- Job: close the belt drive on the side of a spraying robot's forearm, and come off for service.
- Mating rim: flat. Measured from the large pulley's axis, it has a round end of 87 mm radius; its half width grows to 97 mm at 190 mm back, and it ends at 292 mm.
- Fixing points, M4, from the same axis (back, across): (284, ±60), (210, ±89), (105, ±85), (0, ±79), (−79, 0).
- A sponge gasket, held at 2 mm, lies between rim and cover.
- Belt, guard and cables stand up to 38 mm above the rim, more than 25 mm in from its edge.
- Inside pressure: up to 30 mbar. Outside: solvent, overspray, wash water.
- Quantity: 200 a year.

Pressure is a small load: 3,000 Pa on about 0.067 m² is 200 N, or 22 N a screw. What matters is a flange stiff enough to press the sponge evenly between screws some 80 to 120 mm apart, in a material that solvent doesn't attack.

I cast it in A356 in sand, flange down on a core. A pattern is cheap at this volume, where a press tool for so deep a hood is not. The flange is 6 mm thick and milled flat; the hood's wall is 4 mm.

The hood starts 15 mm in from the edge, which leaves the screw heads room on the flange. It rises to 42 mm, so its inside stands 38 mm above the flange's face and, with the gasket, 40 mm above the rim. Its sides lean in by 3 mm on the way up and more steeply over the last 5 mm, so it leaves the sand easily. Shallow spot faces give the nine heads a flat seat.

The part in CadQuery (millimetres):

```python
"""Belt cover. The origin lies on the large pulley's axis, x points back, and z starts on the flange's sealing face, 2 above the rim."""

import math
import cadquery as cq

DRAFT = 1.2
SLOPE = math.tan(math.radians(DRAFT))
CLEARANCE = {3: 3.4, 4: 4.5, 5: 5.5, 6: 6.6, 8: 9, 10: 11, 12: 13.5, 16: 18}
COUNTERBORE = {3: 6.5, 4: 8, 5: 9.5, 6: 11, 8: 14.5, 10: 18, 16: 33}

COVER_WALL = 4
BOX_BACK = -294
BOX_FRONT = -168
BOX_HALF = 97
BOX_BROW = 22
CHEEK_R = 87
CHEEK_BACK = 2
BELT_COVER_SPOTS = (*((x, way * y) for x, y in ((284, 60), (210, 89), (105, 85), (0, 79)) for way in (1, -1)), (8 - CHEEK_R, 0))
BELT_COVER_FLANGE, BELT_COVER_HEIGHT, BELT_COVER_INSET = 6, 42, 15


def cheek_outline(z, inset=0):
    """The outline of the belt housing's rim at height z, which is also that of its cover; inset draws it in."""
    half, r, end = BOX_HALF - inset, CHEEK_R - inset, -BOX_BACK - CHEEK_BACK - inset
    brow = -BOX_FRONT + BOX_BROW
    outline = (
        cq.Workplane("XY", origin=(0, 0, z))
        .moveTo(0, r)
        .lineTo(brow, half)
        .lineTo(end, half)
        .lineTo(end, -half)
        .lineTo(brow, -half)
        .lineTo(0, -r)
        .threePointArc((-r, 0), (0, r))
        .close()
        .val()
    )
    return outline.fillet2D(6, [v for v in outline.Vertices() if v.X > brow / 2])


def belt_cover_body(wall=0):
    """The hood over the belt, with its flange; with wall, only the hollow under it."""
    inset, top = BELT_COVER_INSET + wall, BELT_COVER_HEIGHT - wall
    sections = [cheek_outline(z, inset + more) for z, more in ((0, 0), (top - 5, 3), (top, 8))]
    body = cq.Workplane(obj=cq.Solid.makeLoft(sections, True))
    if not wall:
        rims = [cheek_outline(z, z * SLOPE) for z in (0, BELT_COVER_FLANGE)]
        body = body.union(cq.Workplane(obj=cq.Solid.makeLoft(rims, True)))
    return body


cover = belt_cover_body().cut(belt_cover_body(COVER_WALL))

# M4 mounting screws
result = (
    cover.copyWorkplane(cq.Workplane("XY", origin=(0, 0, BELT_COVER_FLANGE + 1)))
    .pushPoints(BELT_COVER_SPOTS)
    .cboreHole(CLEARANCE[4], COUNTERBORE[4], 2, BELT_COVER_FLANGE + 1)
)
```
